Inside a servo motor, five leads must pass a spinning friction disc and a brake to reach a socket. With the wiring board's rear face and the motor's axis as datum, y up and angles from x, the board offers two 1.8 mm holes at 41.5 mm radius, at 60 and 120 degrees; three 2.2 mm leads rise at 40.3 mm radius, at 45, 75 and 105 degrees, and two thin ones, of 0.7 mm, at 135 degrees; the brake's fixed counter plate, 68 mm across with 11 mm wide ears out to 43 mm radius at 30, 150 and 270 degrees, stands 3 to 5.8 mm behind the board; the disc, 68 mm across, turns 5.8 to 9.3 mm behind the board; from there to 29.7 mm lies the brake, 84 mm across with a flat at y = 34.5 mm; and the socket, 18 x 5.6 mm, is centred at y = 37.8 mm with its body from 23 to 31 mm and a 5 mm tail ahead of it. The leads carry 230 V in air near 120 °C, a hand pushes the plug in, and 20,000 are needed a year.

Two jobs meet here: keeping leads off the disc, and holding a socket beyond the brake. One moulding in flame-retardant, glass-filled PA6 does both and insulates as well.

The guard is a 1.5 mm wall at 35 mm radius, 1 mm clear of the disc. It spans 94 degrees, so that it covers every lead from 45 to 135 degrees. It is 8.3 mm high and stops 1 mm short of the brake, which is wider than the guard beside its flat. That slot keeps out the 2.2 mm leads but not the thin ones, which are 0.7 mm across and could slip through it onto the disc: these two therefore share a sleeve of acrylic-coated glass fibre, 2 mm across, from the board to the tongue. A drop of the duct's adhesive holds it at the board.

From the guard's middle a tongue 18 mm wide runs back 23 mm, 0.6 to 0.7 mm above the flat. The socket's tail is bonded on its end. A rib along the tongue stiffens it against the push of the plug, and parts the leads.

Two feet with 1.7 mm pegs locate the duct on the board, and adhesive holds it there. All walls have 0.5 degrees of draft along one direction, so the mould needs no slides.

CAD program (FreeCAD, mm):

```python
"""Lead duct. A guard keeps the leads off the friction disc, and a ribbed tongue carries them and their socket over the brake. Its origin is on the board."""

import math
import FreeCAD as App
import Part
from FreeCAD import Vector

PEG_PLAY = 0.1
PEG_L = 3
BOARD_D = 86.6
DUCT_Y = 35
DUCT_W = 18
DUCT_L = 23
DUCT_WALL = 1.5
DUCT_DRAFT = 0.5
GUARD_SPAN, GUARD_H, DUCT_FOOT, DUCT_PEG_R, DUCT_PEG_ANGLES, DUCT_PEG_HOLE = 94, 8.3, (3, 2.5), 41.5, (60, 120), 1.8
STATOR_SOCKET = (DUCT_W, 5.6, 8)
SOCKET_TAIL = 5
STATOR_PLUG_Y = DUCT_Y + STATOR_SOCKET[1] / 2
Z_AXIS = Vector(0, 0, 1)


def polar(radius, degrees):
    return Vector(radius * math.cos(math.radians(degrees)), radius * math.sin(math.radians(degrees)), 0)


def inset(height):
    """How far a drafted face leans in over a height."""
    return height * math.tan(math.radians(DUCT_DRAFT))


def drafted_box(length, width, height, y):
    """A box on z = 0 with its centre at (0, y) and draft on its four sides."""
    x, z, d = length / 2, width / 2, inset(height)
    box = Part.makeWedge(-x, 0, -z, d - z, d - x, x, height, z, z - d, x - d)
    box.rotate(Vector(0, 0, 0), Vector(1, 0, 0), 90)
    box.translate(Vector(0, y, 0))
    return box


def drafted_slot(start, end, width, height):
    """A slot on z = 0 along x, with its end centres at start and end, and draft all round."""
    r = width / 2
    top = r - inset(height)
    section = Part.makePolygon([
        Vector(start, -r, 0), Vector(start, r, 0), Vector(start, top, height), Vector(start, -top, height), Vector(start, -r, 0),
    ])
    slot = Part.Face(section).extrude(Vector(end - start, 0, 0))
    for x, turn in ((start, 90), (end, -90)):
        centre = Vector(x, 0, 0)
        half_round = Part.makeCone(r, top, height, centre, Z_AXIS, 180)
        half_round.rotate(centre, Z_AXIS, turn)
        slot = slot.fuse(half_round)
    return slot.removeSplitter()


def peg(d):
    """A moulded peg under z = 0, with a lead-in."""
    pin = Part.makeCylinder(d / 2, PEG_L - 0.5, Vector(0, 0, 0.5 - PEG_L))
    lead_in = Part.makeCone(d / 2 - 0.3, d / 2, 0.5, Vector(0, 0, -PEG_L))
    return pin.fuse(lead_in)


lean = inset(GUARD_H)
outer = Part.makeCone(DUCT_Y + DUCT_WALL, DUCT_Y + DUCT_WALL - lean, GUARD_H)
inner = Part.makeCone(DUCT_Y, DUCT_Y + lean, GUARD_H)
sector = Part.Face(Part.makePolygon([
    Vector(0, 0, 0), polar(BOARD_D, 90 - GUARD_SPAN / 2), polar(BOARD_D, 90 + GUARD_SPAN / 2), Vector(0, 0, 0),
]))
# the slanted extrusion gives both ends of the guard their draft
sector = sector.extrude(Vector(0, lean / math.sin(math.radians(GUARD_SPAN / 2)), GUARD_H))
guard = outer.common(sector)  # 1 mm short of the brake; the two thin leads share a 2 mm sleeve, which can't pass that slot

# the tongue is tangent to the guard's outside, so it fills a notch there
notch = Part.makeBox(DUCT_W / 2, DUCT_WALL, GUARD_H, Vector(-DUCT_W / 4, DUCT_Y + DUCT_WALL / 2, 0))
tongue = drafted_box(DUCT_W, DUCT_WALL, DUCT_L, DUCT_Y + DUCT_WALL / 2)
rib = drafted_box(DUCT_WALL, STATOR_SOCKET[1] - DUCT_WALL / 2, DUCT_L - SOCKET_TAIL, STATOR_PLUG_Y + DUCT_WALL / 4)
tongue = tongue.fuse(rib).removeSplitter()
duct = guard.cut(notch).fuse(tongue).removeSplitter()

for angle in DUCT_PEG_ANGLES:
    foot = drafted_slot(DUCT_Y + DUCT_FOOT[0] / 2 + 0.2, DUCT_PEG_R, DUCT_FOOT[0], DUCT_FOOT[1])
    foot.rotate(Vector(0, 0, 0), Z_AXIS, angle)
    duct = duct.fuse(foot).removeSplitter()
    pin = peg(DUCT_PEG_HOLE - PEG_PLAY)
    pin.translate(polar(DUCT_PEG_R, angle))
    duct = duct.fuse(pin).removeSplitter()

# the guard is hollowed last, up to the foot of the tongue
duct = duct.cut(inner)

result = duct
Part.show(result)
```
